Thirty loose 3.5 mm balls carry the flange of a swivel unit. They need a part that spaces them evenly and holds them together while the set is lowered into its seat from above.

Heights are from the seat's floor. The ball centres lie at 3.1 mm on a 51.2 mm circle. Inside, the turning flange is 47.6 mm across below the balls and widens to 50 mm at 4.8 mm. Outside, the fixed ring is 52.4 mm across up to 1.4 mm, then opens to 54.8 mm at 3.2 mm. A seal lies above 5 mm. The balls touch the flange at their upper inner side and the ring at their lower outer side, both at 45 degrees; keep these spots free. The set rolls to and fro at up to 90 degrees a second, in grease. We build 1,500 units a year, with one set in each.

Thirty equal pockets would take long to mill, while a mould gives them all in one shot, so the cage is injection moulded in PA6-GF30.

Each pocket is a 3.7 mm cup: half a sphere below, straight sides above, open at the top. Ball-ended pins in the upper mould half form the cups and draw straight out. The balls drop in from above. The ring's faces cut through the pockets, and the openings there are only about 2.8 to 3 mm wide, so a 3.5 mm ball can't leave sideways but still stands out to meet its races.

The ring is 49 mm inside and 52 mm outside, which leaves 0.2 mm to the fixed ring. Higher up, where that ring opens, it widens to 53.6 mm to reach round the balls. It is 3.8 mm high, with 1 mm under each cup and 1.65 mm between neighbours.

The model, in build123d:

```python
"""Cage. The seat's floor is at z = 38.5."""

from build123d import *

BALLS = 30
BALL_PCD = 51.2
BALL_Z = 41.6
CAGE_ID, CAGE_OD, CAGE_Z0, CAGE_Z1 = 49, 52, 38.7, 42.5  # it rides between the balls and the seat's floor
CAGE_RIM_D, CAGE_RIM_Z, CAGE_POCKET_D = 53.6, 41.2, 3.7  # the pockets are cups, open at the top; their sides close to 2.9 inward and outward


def half_section(points):
    """Half the section of a round piece, from (diameter, z); a third number is the radius of the arc that ends there."""
    with BuildSketch(Plane.XZ) as sketch:
        with BuildLine():
            for a, b in zip(points, points[1:] + points[:1]):
                ends = (a[0] / 2, a[1]), (b[0] / 2, b[1])
                RadiusArc(*ends, b[2]) if len(b) > 2 else Line(*ends)
        make_face()
    return sketch.sketch


def cage_blank():
    """The ring widens above the outer ring's shoulder, to reach round the balls."""
    flare = (CAGE_RIM_D - CAGE_OD) / 2
    with BuildPart() as blank:
        revolve(half_section([(CAGE_ID, CAGE_Z0), (CAGE_OD, CAGE_Z0), (CAGE_OD, CAGE_RIM_Z - flare), (CAGE_RIM_D, CAGE_RIM_Z), (CAGE_RIM_D, CAGE_Z1),
                              (CAGE_ID, CAGE_Z1)]), Axis.Z)
    return blank.part


def cage_pocket():
    r = CAGE_POCKET_D / 2
    with BuildPart() as pocket:
        revolve(half_section([(0, BALL_Z - r), (2 * r, BALL_Z, -r), (2 * r, BALL_Z + r), (0, BALL_Z + r)]), Axis.Z)
    return pocket.part


with BuildPart() as cage:
    add(cage_blank())
    with PolarLocations(BALL_PCD / 2, BALLS):
        add(cage_pocket(), mode=Mode.SUBTRACT)

result = cage.part
```
